A heavy caster has two wheels side by side, and one leg between them that joins their axle to the swivel.

Datum: the axle's centre.

- The crown plate's underside is 195 mm above it. The swivel's axis is 160 mm ahead.
- The axle's middle is a block 80 mm long, with flats at front, rear and top, each 42 mm from the datum. It tilts 5° each way on a 35 mm pin that runs fore and aft through the datum. A 2 mm bush flange lies on its front and on its rear flat. The leg must stop the tilt.
- The pin's grip allows 170 mm of leg.
- The tyres are 350 mm across, with inner faces 50 mm to each side, and tilt with the axle.
- Load: 46 kN upward, with up to 28 kN sideways in turns.
- The axle goes in from below. 120 a year.

At 5° a tyre's upper edge leans in to about 35 mm from the middle. A leg 60 mm thick clears it by nearly 5 mm, so the leg is one thick plate of S355, flame-cut to its outline.

A slot 88.5 mm wide, open below, straddles the block and its bush flanges with 0.5 mm to spare. Its roof is 44.8 mm above the axle. There the tilted block's flat meets the roof's edge at just 5°, so no separate stop is needed. The slot is milled and the pin's hole reamed, as both set the fit.

Each cheek is 40.75 mm wide: 23 kN on 35 x 40.75 mm is 16 MPa. From the cheeks the leg runs forward under the crown, to 95 mm past the swivel's axis. On that axis it is 99 mm deep, and 46 kN × 160 mm makes 76 MPa, without counting the crown. Sideways load bends the full top by 28 × 0.195 = 5.5 kN m, or 27 MPa.

CAD program (build123d, mm):

```python
"""Fork leg. Stands between the twins and straddles their axle; the slot's roof stops the axle's tilt.

Drawn lying on its side: x points rearward, y toward the crown, and the axle's centre is at z = LEG_T / 2.
"""

import math
from build123d import *

X = Vector(1, 0, 0)
Z = Vector(0, 0, 1)
WHEEL_D = 350
AXLE_Z = WHEEL_D / 2
TRAIL = 160
LEG_T, LEG_L, LEG_LOW, LEG_KNEE, LEG_NOSE, LEG_FRONT = 60, 170, 45, 50, 40, -95
CROWN_Z = 370
BLOCK_FLATS = 84
SWAY = 5
SWAY_D = 35
SWAY_BUSH_WALL = 2
SLOT_W, SLOT_R = BLOCK_FLATS + 2 * SWAY_BUSH_WALL + 0.5, 5
SLOT_TOP = BLOCK_FLATS / 2 / math.cos(math.radians(SWAY)) + LEG_T / 2 * math.tan(math.radians(SWAY))


def facing(origin, normal):
    """A place whose z is the level normal and whose y points up."""
    return Plane(origin, x_dir=Z.cross(normal), z_dir=normal).location


def rims(part, diameter):
    """The circular edges of that diameter, from the lowest up."""
    return part.edges().filter_by(GeomType.CIRCLE).filter_by(lambda edge: abs(2 * edge.radius - diameter) < 1e-3).sort_by(Axis.Z)


def leg_outline(stock=0):
    """The fork leg's side, with the axle at the origin and stock left in its slot."""
    top, front, half = CROWN_Z - AXLE_Z, LEG_FRONT - TRAIL, LEG_L / 2
    with BuildSketch() as outline:
        Polygon((front, top), (front, top - LEG_NOSE), (-half, LEG_KNEE), (-half, -LEG_LOW), (half, -LEG_LOW), (half, top), align=None)
        fillet(outline.vertices().filter_by(lambda v: v.Y < top), 15)
        with Locations((0, SLOT_TOP - stock)):
            RectangleRounded(SLOT_W - 2 * stock, LEG_L, SLOT_R, align=(Align.CENTER, Align.MAX), mode=Mode.SUBTRACT)
    return outline.sketch


outline = leg_outline()
with BuildPart() as leg:
    extrude(outline, amount=LEG_T, dir=Z)
    with Locations(facing((0, 0, LEG_T / 2), X)):
        Hole(SWAY_D / 2)
    chamfer(rims(leg, SWAY_D).sort_by(Axis.X)[0], 1)

result = leg.part
```
